Needed: 240 a year of a hand-turned lock for the folding hinge in a drone's arm. It must make the open hinge rigid, then move aside along the arm so that the hinge can fold.

Distances run outward from the face of a 33 mm collar on the fixed half, along the arm's axis.

- Fixed half: 30 mm barrel from 0 to 41 mm. Hinge axis at 31 mm.
- Moving half: 30 mm shoulder from 41 to 46 mm, with an O-ring of 1.5 mm cord in a 27.7 mm groove at 43.5 mm. M28 x 1.5 male thread from 49 to 57 mm.
- Then a 25 mm tube, up to a thick pod that begins at 101 mm.
- A fixed cover surrounds the first 5 mm with a 54 mm opening.
- Below, the fixed socket of a leg comes within 21 mm of the axis, at 13 mm.
- Load: 32 N upward at 274 mm.
- Gloved hands, rain and dust.

A sleeve that bridges the hinge and screws hard against the collar takes out the play. It needs a true bore and thread, so it is turned from 6061 tube.

Length is the tight point. The sleeve must slide clear of the barrel's end at 41 mm before it meets the pod at 101 mm, so it can't exceed 60 mm. I make it 59 mm.

The bore is 30.1 mm, which leaves 0.1 mm on the barrel and squeezes the O-ring by 20%, so the sleeve doesn't unscrew by itself. The M28 thread fills the last 10 mm, and frees the sleeve after about five turns.

Outside, it tapers from 38 mm to a 33 mm waist. Both are knurled; the hand takes the waist, well away from the cover. The wall there is 1.45 mm. Thrust bends it by about 7.7 N·m, or 7 MPa.

The part in OpenSCAD (millimetres):

```openscad
// Lock sleeve. Screwed home against the fixed half's collar, it bridges the hinge and pulls its pins tight.
// x runs outward along the arm's axis, and the collar's face lies at x = 61.

$fn = 96;

THREAD_D = 28;
THREAD_FROM = 110;
HINGE_D = 30;
SLEEVE_X = [61, 120];
SLEEVE_D = 38;
SLEEVE_GRIP = 76;
SLEEVE_WAIST = [94, 114, 33];  // from, to, diameter
SLEEVE_NOSE_D = 31;
SLEEVE_PLAY = 0.1;

x0 = SLEEVE_X[0];
x1 = SLEEVE_X[1];
bore = (HINGE_D + SLEEVE_PLAY) / 2;

// Band and waist are both knurled; the hand takes the waist, which stands clear of cover and leg.
// Points are [radius, x], from the collar to the nose.
sleeve_outside = [
    [SLEEVE_D / 2 - 1, x0],
    [SLEEVE_D / 2, x0 + 1],
    [SLEEVE_D / 2, SLEEVE_GRIP],
    [SLEEVE_WAIST[2] / 2, SLEEVE_WAIST[0]],
    [SLEEVE_WAIST[2] / 2, SLEEVE_WAIST[1]],
    [SLEEVE_NOSE_D / 2, x1]
];

// The bore that slides over the hinge, and the thread that runs on the moving half.
// Points are [radius, x], from the nose back to the collar.
sleeve_inside = [
    [THREAD_D / 2, x1],
    [THREAD_D / 2, THREAD_FROM],
    [bore, THREAD_FROM],
    [bore, x0 + 0.5],
    [bore + 0.5, x0]
];

module sleeve() {
    rotate([0, 90, 0])
        rotate_extrude()
            polygon(concat(sleeve_outside, sleeve_inside));
}

sleeve();
```
